Design the two-lobed rotor of a Roots vacuum pump. Two identical rotors turn in opposite directions at 2,900 rpm, a quarter turn out of phase, on shafts 120 mm apart. They must never touch each other or the chamber.

Datum: the chamber's middle, z toward the drive end. The chamber is ductile iron, with two Ø172.6 bores from z = -150 to 150. The steel shaft has ground seats of Ø44.06 (z = -148 to -80) and Ø45.06 (80 to 134), then a Ø49 collar from 136 to 150. A Ø6 pin, 60 long, crosses the collar at z = 143 and must hold the rotor in time if its seat loosens. The shaft is fixed lengthwise at the drive end and grows toward the other.

The rotor may run 100 K hotter than the chamber. At least 0.1 mm must remain at each gap when sizes are nominal. Starting torque is 35 N m per rotor. We build 600 a year.

Ductile iron grows like the chamber, so only the 100 K difference eats into the gaps. At 600 a year a casting pattern pays. The rotor is sand cast round three cores, then the bores and lobes are cut in one set-up.

The tips lie on Ø172: 0.3 mm of gap cold, less 86 × 0.0000115 × 100 = 0.10 hot. Each waist follows the path of the mating lobe with 0.3 mm to spare, of which heat takes 0.14. The ends stand 0.15 off the chamber at the fixed end and 0.6 at the other, where about 0.35 of growth arrives.

Bores of Ø45 and Ø44 give a 0.06 mm shrink fit. The step lets the smaller seat pass freely through the larger bore. The grip goes only if the rotor runs some 115 K hotter than the shaft; then a 6.05 mm slot over the cross pin keeps it in time.

A Ø44 hole through each lobe leaves 9 mm at the tip and saves about 6.5 kg.

The model, in CadQuery:

```python
"""Rotor. z = 0 is the middle of the chamber, +Z the drive end."""

import math
import cadquery as cq

CENTRES = 120
HALF_L = 150
TIP_D, LOBE_GAP = 172, 0.3  # all gaps are cold ones; the rotors may run 100 K hotter than the housing
FIXED_GAP, FLOATING_GAP = 0.15, 0.6  # at the rotors' ends
LOBE_HOLE_D, LOBE_HOLE_AT = 44, 55
ROTOR_BORE = {1: 45, -1: 44}  # at the drive and the gear end: the smaller seat passes through the larger bore
ROTOR_SEAT_L = 70
COLLAR_D, COLLAR_L = 49, 14
CROSS_SLOT = (6.05, 66, 2.5)


def polar(r, degrees):
    return r * math.cos(math.radians(degrees)), r * math.sin(math.radians(degrees))


CROSS_WAY = 45  # between lobe and waist


def lobe_profile(z):
    """Two round lobes along Y that meet the pitch circle at 45 degrees; each waist is the path that the mate's lobe sweeps."""
    pitch, tip = CENTRES / 2, (TIP_D + LOBE_GAP) / 2
    centre = (tip ** 2 - pitch ** 2) / (2 * tip - math.sqrt(2) * pitch)
    waist = []
    for angle in range(-45, 46, 3):
        lobe = cq.Vector(*polar(CENTRES, angle)) - cq.Vector(*polar(centre, 2 * angle))
        waist.append(lobe + (cq.Vector(*polar(pitch, angle)) - lobe).normalized() * (tip - centre + LOBE_GAP / 2))
    return (
        cq.Workplane("XY", origin=(0, 0, z))
        .moveTo(waist[0].x, waist[0].y)
        .spline(waist[1:], includeCurrent=True)
        .threePointArc((0, TIP_D / 2), waist[0] * -1)
        .spline([p * -1 for p in waist[1:]], includeCurrent=True)
        .threePointArc((0, -TIP_D / 2), waist[0])
        .close()
    )


z0, z1, r, small = FLOATING_GAP - HALF_L, HALF_L - FIXED_GAP, ROTOR_BORE[1] / 2, ROTOR_BORE[-1] / 2
collar, step, recess = HALF_L - COLLAR_L, ROTOR_SEAT_L - HALF_L, COLLAR_D / 2 + 0.5

shaft_bore = (
    cq.Workplane("XZ")
    .polyline([
        (0, z0), (small, z0), (small, step), (r, step), (r, collar - 1),
        (r + 0.5, collar), (recess, collar), (recess, z1), (0, z1),
    ])
    .close()
    .revolve(360, (0, 0, 0), (0, 1, 0))
)

slot_w, slot_l, slot_r = CROSS_SLOT
cross_slot = (
    cq.Workplane("XY", origin=(0, 0, collar))
    .rect(slot_w, slot_l)
    .extrude(COLLAR_L)
    .edges("|Z")
    .fillet(slot_r)
    .rotate((0, 0, 0), (0, 0, 1), CROSS_WAY)
)

lobe_holes = (
    cq.Workplane("XY", origin=(0, 0, z0))
    .pushPoints([(0, -LOBE_HOLE_AT), (0, LOBE_HOLE_AT)])
    .circle(LOBE_HOLE_D / 2)
    .extrude(z1 - z0)
)

result = lobe_profile(z0).extrude(z1 - z0).cut(shaft_bore).cut(cross_slot).cut(lobe_holes)
```
